The front top edge of a robot's plastic housing needs a removable lid. Let x = 0 be the housing's left side, y = 0 the joint to the deck behind, and z = 0 the deck's surface. The housing is 276 mm wide. Its front rim lies 60 mm ahead of the joint at the left and 89 mm at the right, on a 3350 mm bow, and leans out by 10°. The rim is about 34 mm below the deck in front and 24 mm at the joint.

The deck has screw lugs at x = 42 and 217, y = −12, with their tops at z = −12. Lid and deck are screwed together first, and go on and off the housing as one. The housing's left wall, 3 mm thick, has a screw hole at y = −36, z = −36. A cup 18 mm wide and 6 mm high stands at (145, −16), half sunk. A lamp lens fills x = 16 to 43 below z = −24. Inside the right wall stands a metal upright, x = 265 to 273, from y = −20 back, with its top at z = −7; the lid must not touch it. Hands may rest on the lid. 60 are needed a year.

The lid must continue a surface that is bowed, leaning and rounded at once. Printing in PA12 powder follows it without a tool, which would not pay at 60 a year. The lid fits the powder bed in one piece, and is painted.

The wall is 3 mm, like the housing's. Only beside the upright, from y = −21 to the joint and up to z = −6, is it thinned to 1.8 mm, which keeps the lid 1.2 mm clear. Gaps of 0.6 mm at the seams hide small errors of printing and paint.

Two bosses, 9 mm in diameter, stand on the deck's lugs and take tapping screws from below, so none shows on top. A lug at the left reaches down inside the housing. Its screw draws it against the wall and so sets the lid's sideways place.

Under the cup the roof is thickened to 5 mm over a 22 mm circle. A recess 3 mm deep holds the cup and still leaves a closed 2 mm floor. The front is cut out for the lens, with 0.3 mm of play at each side and at the top. A cut-out exactly as wide as the lens, 27 mm, would leave nothing for errors of printing and paint, and the lens might not go in; this one is 27.6 mm wide. The lens is glued in, and the glue fills the gap.

The part in build123d (millimetres):

```python
"""Robot lid. The brief's zero point lies at x = -277, y = 50, z = 323 here."""

import math
from dataclasses import dataclass
from functools import cache
from build123d import *

X = Vector(1, 0, 0)
Z = Vector(0, 0, 1)
SEAM = 0.6  # gap between two covers
COVER_WALL = 3
BODY_W = 430
BODY_Z = 25
BOW_R, LEAN = 3350, 10  # the front is bowed in plan and leans out
BROW_R = 10
RIM_R = 1.5
ROBOT_LEFT, ROBOT_LEG, ROBOT_RIGHT, ROBOT_BACK, OVERHANG_Z = -277, -83, -1, 182, 192
ROBOT_SEAM = [(-56, 286), (-25, 294.5), (45, 299.5), (200, 303)]  # y and z, before the bow
LID_BROW = [(-49.6, 306), (-38, 314.5), (-22, 319.5), (10, 323)]
ROBOT_DECK_Z, LID_BACK = 323, 50
ROOF_RELIEF = 1.2  # lid and deck stand this far off the upright, so that only the lid's lug places them sideways
LAMP = (-261, -234, 299)  # left, right, top
LENS_PLAY = 0.3  # at each side of the lamp's lens and at its top, for errors of printing and paint
PREPARATION = (-132, 34)
UPRIGHT_X, UPRIGHT_T, UPRIGHT_Y, UPRIGHT_W, UPRIGHT_TOP = -12, 8, 104, 148, 316
PITCHES = {1.6: 0.35, 2: 0.4, 2.5: 0.45, 3: 0.5, 4: 0.7, 5: 0.8, 6: 1, 8: 1.25}
HEADS = {  # diameter and height
    "ISO4762": {1.6: (3, 1.6), 2: (3.8, 2), 2.5: (4.5, 2.5), 3: (5.5, 3), 4: (7, 4), 5: (8.5, 5), 6: (10, 6), 8: (13, 8)},
    "ISO7380": {3: (5.7, 1.65), 4: (7.6, 2.2)}, "ISO10642": {3: (6.72, 1.86), 4: (8.96, 2.48)}, "TAPPING": {2.2: (4.2, 1.8), 2.9: (5.5, 2.4)},
    "ISO4026": {3: (3, 0), 4: (4, 0)}}
KEYS = {1.6: 1.5, 2: 1.5, 2.2: 1.5, 2.5: 2, 2.9: 2, 3: 2.5, 4: 3, 5: 4, 6: 5, 8: 6}
DIAMOND_LANDS, DIAMOND_WAIST, DIAMOND_UNDER = {4: 0.8, 6: 1}, 0.6, 0.01  # a diamond pin's head: its lands, its width in diameters, and how far it lies under size


def facing(way, points, x_dir=None):
    """A place at each point, with its z along the way."""
    return [Location(Plane(tuple(p), x_dir=x_dir, z_dir=way)) for p in points]


def within(frame, places):
    return [frame * place for place in places]


@dataclass
class Screws:
    name: str
    standard: str
    d: float
    length: float
    places: list

    @property
    def names(self):
        return [f"{self.name}-{k + 1}" for k in range(len(self.places))]

    @property
    def bought(self):
        if self.standard == DIAMOND:
            return f"diamond locating pin {self.d} x {self.length}, round shank to press in, relieved head"
        return f"{self.standard} {'' if self.standard in ('TAPPING', 'ISO2338') else 'M'}{self.d}x{self.length}"

    def copies(self):
        pin = {DOWEL: make_dowel, DIAMOND: make_diamond_pin}.get(self.standard)
        shape = pin(self.d, self.length) if pin else make_screw(self.standard, self.d, self.length)
        return [place * shape for place in self.places]


CAP = "ISO4762"
SUNK = "ISO10642"
GRUB = "ISO4026"
TAPPING = "TAPPING"
DOWEL = "ISO2338"
DIAMOND = "diamond"
LID_SCREWS = Screws("Lid screw", TAPPING, 2.9, 9.5, facing(-Z, [(x, LID_BACK - 12, 308) for x in (-235, -60)]))
LID_SIDE_SCREW = Screws("Lid side screw", TAPPING, 2.9, 9.5, facing(-X, [(ROBOT_LEFT, 14, 287)]))
UP = (Align.CENTER, Align.CENTER, Align.MIN)
CUT = Mode.SUBTRACT
HERE = Location()


def block(x0, x1, y0, y1, z0, z1, mode=Mode.ADD):
    with Locations((x0, y0, z0)):
        return Box(x1 - x0, y1 - y0, z1 - z0, align=(Align.MIN,) * 3, mode=mode)


def disc(d, z0, z1, *places, mode=Mode.ADD):
    with Locations(*(places or [(0, 0)])), Locations((0, 0, z0)):
        Cylinder(d / 2, z1 - z0, align=UP, mode=mode)


def outline(plane, points):
    """A polygon; a point's third number rounds that corner."""
    with BuildSketch(plane) as sketch:
        Polygon(*[p[:2] for p in points], align=None)
        for p in points:
            if len(p) > 2:
                fillet(sketch.vertices().sort_by_distance((*p[:2], 0))[0], p[2])
    return sketch.sketch


def prism(plane, points, start, end, mode=Mode.ADD):
    return extrude(outline(plane.offset(start), points), end - start, dir=plane.z_dir, mode=mode)


def turned(*points, mode=Mode.ADD):
    """Revolves an outline of (diameter, z) about z; a point's third number chamfers that corner."""
    plain = [Vector(p[0] / 2, p[1]) for p in points]
    edge = []
    for k, p in enumerate(points):
        near = (plain[k - 1], plain[(k + 1) % len(plain)])
        edge += [plain[k] + (q - plain[k]).normalized() * p[2] for q in near] if len(p) > 2 else [plain[k]]
    revolve(outline(Plane.XZ, [(v.X, v.Y) for v in edge]), Axis.Z, mode=mode)


def local(places, origin):
    return within(origin.inverse(), places.places if isinstance(places, Screws) else places)


def tapped(d, depth, *places, pitch=None, through=False):
    """A thread sunk along -z; a blind one has its core hole three pitches deeper."""
    pitch = pitch or PITCHES[d]
    disc(d, -depth, 0, *places, mode=CUT)
    if not through:
        disc(round(d - pitch, 1), -depth - 3 * pitch, -depth, *places, mode=CUT)


def threads_for(origin, *sets, through=0):
    for screws in sets:
        if screws.standard == TAPPING:
            disc(round(0.8 * screws.d, 1), -screws.length - 1, 0, *local(screws, origin), mode=CUT)
        else:
            tapped(screws.d, screws.length + (through or 2 * PITCHES[screws.d]), *local(screws, origin), through=bool(through))


def front_y(z):
    return -(z - BODY_Z) * math.tan(math.radians(LEAN))


def bowed(section):
    """Sweeps a side view, drawn at mid width, along the bow of the front."""
    axis = Axis((BODY_W / 2, BOW_R, 0), Z)
    return Solid.revolve(section.faces()[0].rotate(axis, -10), 15, axis)


MIDDLE = Plane.YZ.offset(BODY_W / 2)


@cache
def robot_skin(inset=0):
    """The outside of the robot's housing, lid and deck, or the room that lies inset within it."""
    brow = [(y + inset * k, z - inset * m) for (y, z), k, m in zip(LID_BROW, (1, 0.5, 0.2, 0), (0.5, 0.9, 1, 1))]
    with BuildSketch(MIDDLE) as section:
        with BuildLine():
            Spline(*brow, tangents=[(1, 1.1), (1, 0)])
            Polyline(brow[-1], (200, brow[-1][1]), (200, 0), (front_y(0) + inset, 0), brow[0])
        make_face()
        fillet(section.vertices().sort_by_distance((*brow[0], 0))[0], BROW_R - inset)
    with BuildPart() as skin:
        add(bowed(section.sketch))
        block(ROBOT_LEFT + inset, ROBOT_RIGHT - inset, -100, ROBOT_BACK - inset, BODY_Z - inset, 400, mode=Mode.INTERSECT)
        block(ROBOT_LEFT - 1, ROBOT_LEG + inset, -100, 200, 0, OVERHANG_Z + inset, mode=CUT)
    return skin.part


@cache
def below_robot_seam():
    with BuildSketch(MIDDLE) as section:
        with BuildLine():
            Polyline(ROBOT_SEAM[-1], (ROBOT_SEAM[-1][0], 0), (ROBOT_SEAM[0][0], 0), ROBOT_SEAM[0])
            Spline(*ROBOT_SEAM, tangents=[(1, 0.35), (1, 0)])
        make_face()
    return bowed(section.sketch)


@cache
def robot_roof():
    """All of the robot's skin above the seam: lid and deck are cut from it."""
    with BuildPart() as roof:
        add(robot_skin())
        fillet(roof.edges().filter_by(lambda e: e.bounding_box().size.X < 0.1 and e.bounding_box().max.Z > ROBOT_SEAM[0][1] and e.center().Y < ROBOT_BACK - 1), RIM_R)
        add(robot_skin(COVER_WALL), mode=CUT)
        add(below_robot_seam().moved(Pos(0, 0, SEAM)), mode=CUT)
        block(UPRIGHT_X, UPRIGHT_X + UPRIGHT_T + ROOF_RELIEF, UPRIGHT_Y - UPRIGHT_W / 2 - ROOF_RELIEF, ROBOT_BACK - COVER_WALL, 0, UPRIGHT_TOP + ROOF_RELIEF, mode=CUT)
    return roof.part


def hexagon(flats, z0, z1, mode=Mode.ADD):
    with BuildSketch(Plane.XY.offset(z0)) as sketch:
        RegularPolygon(flats / 2, 6, major_radius=False)
    extrude(sketch.sketch, z1 - z0, mode=mode)


@cache
def make_screw(standard, d, length):
    head, height = HEADS[standard][d]
    tip = [(0, -length), (d, -length, 0.12 * d)]
    with BuildPart() as screw:
        if standard == SUNK:
            turned(*tip, (d, (d - head) / 2), (head, 0), (0, 0))
        elif standard == GRUB:
            turned(*tip, (d, 0), (0, 0))
        elif standard == CAP:
            turned(*tip, (d, 0), (head, 0), (head, height, 0.1 * d), (0, height))
        else:
            turned(*tip, (d, 0), (head, 0), (head, height / 4), (0.8 * head, 0.75 * height), (0.5 * head, height), (0, height))
        top = 0 if standard in (SUNK, GRUB) else height
        hexagon(KEYS[d] if standard == CAP else d / 2 + 0.2, top - 0.45 * d, top, mode=CUT)
    return screw.part


@cache
def make_dowel(d, length):
    with BuildPart() as dowel:
        turned((0, 0), (d, 0, 0.1 * d), (d, length, 0.1 * d), (0, length))
    return dowel.part


@cache
def make_diamond_pin(d, length):
    """Its lower half is pressed in; the head touches its bore by two lands, on the y axis."""
    neck, head, land, waist = length / 2 - 0.5, d - DIAMOND_UNDER, DIAMOND_LANDS[d] / 2, DIAMOND_WAIST * d / 2
    with BuildPart() as pin:
        turned((0, neck), (head, neck), (head, length, 0.1 * d), (0, length))
        prism(Plane.XY, [(waist, 0), (land, d / 2), (-land, d / 2), (-waist, 0), (-land, -d / 2), (land, -d / 2)], neck, length, mode=Mode.INTERSECT)
        turned((0, 0), (d, 0, 0.1 * d), (d, neck), (0, neck))
    return pin.part


_, side_y, side_z = LID_SIDE_SCREW.places[0].position
inner_left = ROBOT_LEFT + COVER_WALL
with BuildPart() as lugs:
    block(inner_left - 1, inner_left + 10, side_y - 5, side_y + 5, side_z - 5, ROBOT_DECK_Z)
    add(below_robot_seam().moved(Pos(0, 0, SEAM)), mode=CUT)
    block(inner_left, inner_left + 10, side_y - 5, side_y + 5, side_z - 5, ROBOT_DECK_Z)  # the side screw draws it against the housing's wall
    disc(9, COVER_WALL, 20, *[place.position for place in LID_SCREWS.places])
    disc(22, ROBOT_DECK_Z - 5, ROBOT_DECK_Z, PREPARATION)
    add(robot_skin(1), mode=Mode.INTERSECT)
with BuildPart() as lid:
    add(robot_roof())
    block(ROBOT_LEFT, 0, -100, LID_BACK - SEAM / 2, 0, 400, mode=Mode.INTERSECT)
    add(lugs.part)
    block(LAMP[0] - LENS_PLAY, LAMP[1] + LENS_PLAY, -100, 0, 0, LAMP[2] + LENS_PLAY, mode=CUT)
    disc(18.3, ROBOT_DECK_Z - 3, 400, PREPARATION, mode=CUT)
    threads_for(HERE, LID_SCREWS, LID_SIDE_SCREW)

result = lid.part
```
